- One hand uses this to release a jack stand's latch and to carry the stand. It is also the latch's pivot shaft.
- Datum: the pivot axis, at the stand's middle.
- Bearings: 12.5 mm holes, from 12.7 to 18.8 mm each side of the middle.
- The latch has a 12.3 mm bore that touches the shaft only from 9 to 12 mm each side. It puts 14 kN on each of these places; there must be no yielding at 1.5 times that.
- A 4 mm pin through the middle turns the latch. It must carry none of this thrust. In the latched position it rises rearward at 50 degrees, nearly square to the thrust.
- At rest, its own weight must press the latch forward. The front of the collar is 46 mm ahead of the axis, and nothing may reach more than 120 mm ahead.
- The shaft is put in from one side.
- Damp garage; 60,000 a year.

The bearings call for a 12 mm shaft, and a bar of that size is also comfortable as a lever. So I bend the whole handle from one round bar, with two bends of 18 mm radius in one plane.

The load acts 10.5 mm from the middle and the support 15.7 mm, so the moment is 14 kN x 5.24 mm = 73 N·m. At the cross hole 154.5 mm³ remains, which gives about 475 MPa, or 715 at 1.5 times the load. 42CrMo4 hardened and tempered to 40 HRC yields at about 1,100.

The cross hole is 4.5 mm. Its 0.25 mm of play each way exceeds the bore's 0.15 mm, so the pin carries only the hand's torque.

The arm runs forward 41.5 mm to one side and the grasp turns back in front of the collar, about 110 mm ahead of the pivot. It rests 20 degrees below level, where its weight holds the latch in. Bar ends are chamfered for entry, and the cross hole is drilled before hardening. Powder coat keeps off rust on the arm and the grasp. Under the latch it would be crushed, as 14 kN on 3 x 12 mm is about 390 MPa. So the shaft is masked from its end to 20 mm past the middle, cross hole included, and greased.

The part in CadQuery (millimetres):

```python
"""Handle, drawn level: at rest it is turned down by DROOP about the pivot axis (X). Forward is -Y."""

import math

import cadquery as cq

ROD = 12
SHAFT_END, ARM_X, ARM_L, GRASP_L = 25.5, -41.5, 102.5, 37
HANDLE_R, GRASP_BEND, DROOP = 18, 78, 20
CROSS_TILT = 50  # above level at rest: square to the latch's thrust, where the cross hole weakens the shaft least
CROSS_HOLE = 4.5  # in the shaft: more play than the latch's bore has, so that the bore takes the load and the pin only the handle's torque
GRASP = cq.Vector(math.sin(math.radians(GRASP_BEND)), -math.cos(math.radians(GRASP_BEND)))
GRASP_CORNER = cq.Vector(ARM_X, -ARM_L)
GRASP_END = GRASP_CORNER + GRASP * GRASP_L
GRASP_TANGENT = HANDLE_R * math.tan(math.radians(GRASP_BEND / 2))  # from the corner to the ends of its bend

path = (
    cq.Workplane("XY")
    .moveTo(SHAFT_END, 0)
    .lineTo(ARM_X + HANDLE_R, 0)
    .tangentArcPoint((ARM_X, -HANDLE_R), relative=False)
    .lineTo(ARM_X, -ARM_L + GRASP_TANGENT)
    .tangentArcPoint(GRASP_CORNER + GRASP * GRASP_TANGENT, relative=False)
    .lineTo(GRASP_END.x, GRASP_END.y)
)

cross_hole = (
    cq.Workplane("XY")
    .circle(CROSS_HOLE / 2)
    .extrude(ROD, both=True)
    .rotate((0, 0, 0), (1, 0, 0), CROSS_TILT - DROOP - 90)
)

handle = (
    cq.Workplane("YZ", origin=(SHAFT_END, 0, 0))
    .circle(ROD / 2)
    .sweep(path)
    .faces("%PLANE")
    .edges()
    .chamfer(0.5)
    .cut(cross_hole)
)

result = handle
```
